The flat base of a two-wheeled classroom robot, 260 g laden, which also carries its electronics. 150 a year. Datum: mid-axle; x forward, y left; mm.
- Wheels: 43 diameter, inner faces at y ±30. The gripper dips to the board's height in front of x = 75.
- M2 screws: motors (±10.2, ±22.5), upper board (±10, ±13), caster (52.2, ±8.2). M3: head (53, ±26.9).
- Pegs, 1.9: (±10.2, ±26.1), (49.2, ±23.2).
- Screws with 3.8 heads pass through at (16.4, ±24.4), (−15.8, −10.5).
- Pins at 2.54 pitch, x by y: 3 x 2 at (32.6, −45) and (6.5, 0); 1 x 4 at (43.4, 0); 1 x 3 at (−16.6, −21.3). Spare pads: two rows of four along y, 5.08 apart, about (35.2, −35.3).
- Switch: three pins along y, pitch 4.7, (−18.5, 0). Motor sockets: two along x, pitch 1.5, (−11, ±6.6). Line sensors: 2.8 x 2.54, (63.8, ±12.3).
- Antenna: nothing solid under it, over 7 x 20 at (36.5, 0).
- USB-C socket TYPE-C-31-M-12: middle of its shell at (−18.8, 22.5), mouth to the rear.

The base must carry both circuits and load, so I make it a routed circuit board in 1.6 mm FR4. With 2.55 N midway between axle and caster, the row of holes at x = 10 leaves about 45 mm of width, and the stress stays under 2 MPa.

The wheels shape the outline. Between them the board is 58 mm wide, 1 mm clear of each tyre. It widens to 99 mm from x = 27.6, some 6 mm ahead of the wheels, which gives the servo pins at y = −45 their place. The nose tapers at 45° and ends at x = 69.4, behind the dipping gripper. The inner corners at the waist have a 3.5 mm radius, the outer ones 2 mm.

M2 screws and pegs share one 2.2 mm hole size, and M3 screws get 3.2. The passing screw heads get 4.4, so a driver follows them through. Header pins get 1 mm, switch pins 1.5, sensor leads 0.8 and motor sockets 0.7. The antenna's opening is cut right through, with 1.5 mm corners.

Without holes for its four shell tabs and two locating pegs, the USB socket can't seat. So the board has four plated slots 0.6 mm wide at y = 18.18 and 26.82, 1.2 mm long about x = −19.85 and 1.7 mm long about x = −15.67, and two 0.65 mm peg holes at (−16.2, 19.61) and (−16.2, 25.39). Compare them with the socket maker's drawing before the board is made.

CAD program (CadQuery, mm):

```python
"""Main board. x and y run from mid-axle; z = 0 is the board's underside, 6.6 mm below the axle."""

import cadquery as cq

SIDES = (1, -1)  # left, right
PITCH = 2.54  # pin headers
M2_CLEAR, M3_CLEAR = 2.2, 3.2  # in the boards
GEARBOX_L = 9
MOTOR_FACE_Y = 36.5
BRACKET_L = 10
EAR_X = 10.2
PEG_OFFSET = 3.6
POST_Y = 24.4
BRACKET_Y = MOTOR_FACE_Y - GEARBOX_L - BRACKET_L / 2
BRACKET_HOLES = [(x * EAR_X, s * BRACKET_Y) for s in SIDES for x in SIDES]
BRACKET_PEGS = [(x * EAR_X, s * (BRACKET_Y + PEG_OFFSET)) for s in SIDES for x in SIDES]
BOARD_T = 1.6
TAIL_X, WAIST_HALF = -22, 29
WING_X, WING_HALF, WING_FRONT, NOSE_X = 27.6, 49.5, 48.3, 69.4
WAIST_R = 3.5
HEADER_HOLE = 1
SERVO_HEADER_AT, SENSOR_SOCKET_AT, SPARE_PADS_AT = (32.6, -45), (43.4, 0), (35.2, -35.3)
DECK_SOCKET_AT = (6.5, 0)
MOTOR_SOCKETS = [(-11, s * 6.6) for s in SIDES]
ZH_PITCH = 1.5
ZH_HOLE = 0.7
SWITCH_AT = (-18.5, 0)
SWITCH_PITCH = 4.7
SWITCH_HOLE = 1.5
USB_AT = (-18.8, 22.5)
USB_SLOTS, USB_SLOT_Y, USB_SLOT_W = [(-1.05, 1.2), (3.13, 1.7)], 4.32, 0.6  # plated, for the shell tabs: x from the shell's middle, and length
USB_PEGS, USB_PEG_HOLE = [(USB_AT[0] + 2.6, USB_AT[1] + s * 2.89) for s in SIDES], 0.65
REMOTE_AT = (-16.6, -21.3)
DRIVER_HOLE = 4.4  # under each cover screw
ANTENNA_X, ANTENNA_WINDOW, ANTENNA_WINDOW_R = 36.5, (7, 20), 1.5  # no laminate under the radio's antenna
LINE_SENSORS = [(63.8, s * 12.3) for s in SIDES]
LINE_PITCH = (2.8, 2.54)
LINE_HOLE = 0.8
CASTER_X = 52.2
CASTER_HOLE_Y = 8.2
CASTER_HOLES = [(CASTER_X, s * CASTER_HOLE_Y) for s in SIDES]
STANDOFFS = [(x * 10, s * 13) for s in SIDES for x in SIDES]
REAR_COVER_SCREW = (-15.8, -10.5)
COVER_SCREWS = [*[(16.4, s * POST_Y) for s in SIDES], REAR_COVER_SCREW]
COLUMN_X = 53
COLUMN_Y = 26.9
HOOD_SCREWS = [(COLUMN_X, s * COLUMN_Y) for s in SIDES]
HOOD_PEGS = [(49.2, s * 23.2) for s in SIDES]


def pin_grid(columns, rows, at=(0, 0), pitch=PITCH):
    return [(at[0] + (i - (columns - 1) / 2) * pitch, at[1] + (k - (rows - 1) / 2) * pitch) for i in range(columns) for k in range(rows)]


def rods(spots, d, z0, z1):
    """Upright cylinders from z0 to z1."""
    return cq.Workplane("XY", origin=(0, 0, z0)).pushPoints(spots).circle(d / 2).extrude(z1 - z0)


def is_waist(edge):
    c = edge.Center()
    return abs(c.x - WING_X) < 0.01 and abs(c.y) < WING_HALF - 1


def board_blank():
    left = [(TAIL_X, WAIST_HALF), (WING_X, WAIST_HALF), (WING_X, WING_HALF), (WING_FRONT, WING_HALF), (NOSE_X, WING_HALF - NOSE_X + WING_FRONT)]
    return (
        cq.Workplane("XY")
        .polyline([(x, -y) for x, y in left] + left[::-1])
        .close()
        .extrude(BOARD_T)
        .edges("|Z")
        .filter(is_waist)
        .fillet(WAIST_R)
    )


def spare_pads():
    return [spot for s in SIDES for spot in pin_grid(1, 4, (SPARE_PADS_AT[0] + s * PITCH, SPARE_PADS_AT[1]))]


def line_pins(at=(0, 0)):
    return [(at[0] + i * LINE_PITCH[0] / 2, at[1] + k * LINE_PITCH[1] / 2) for i in SIDES for k in SIDES]


def antenna_window():
    return cq.Workplane("XY").center(ANTENNA_X, 0).rect(*ANTENNA_WINDOW).extrude(BOARD_T).edges("|Z").fillet(ANTENNA_WINDOW_R)


board = board_blank().cut(antenna_window())

# slots for the USB socket's shell tabs
for x, length in USB_SLOTS:
    spots = [(USB_AT[0] + x, USB_AT[1] + s * USB_SLOT_Y) for s in SIDES]
    board = board.cut(cq.Workplane("XY").pushPoints(spots).slot2D(length, USB_SLOT_W).extrude(BOARD_T))

headers = pin_grid(3, 2, SERVO_HEADER_AT) + pin_grid(1, 4, SENSOR_SOCKET_AT) + pin_grid(3, 2, DECK_SOCKET_AT) + pin_grid(1, 3, REMOTE_AT) + spare_pads()
for spots, d in ((BRACKET_HOLES + STANDOFFS + CASTER_HOLES + BRACKET_PEGS + HOOD_PEGS, M2_CLEAR), (HOOD_SCREWS, M3_CLEAR), (COVER_SCREWS, DRIVER_HOLE),
                 (headers, HEADER_HOLE), (pin_grid(1, 3, SWITCH_AT, SWITCH_PITCH), SWITCH_HOLE), ([p for at in LINE_SENSORS for p in line_pins(at)], LINE_HOLE),
                 ([p for at in MOTOR_SOCKETS for p in pin_grid(2, 1, at, ZH_PITCH)], ZH_HOLE), (USB_PEGS, USB_PEG_HOLE)):
    board = board.cut(rods(spots, d, 0, BOARD_T))

result = board
```
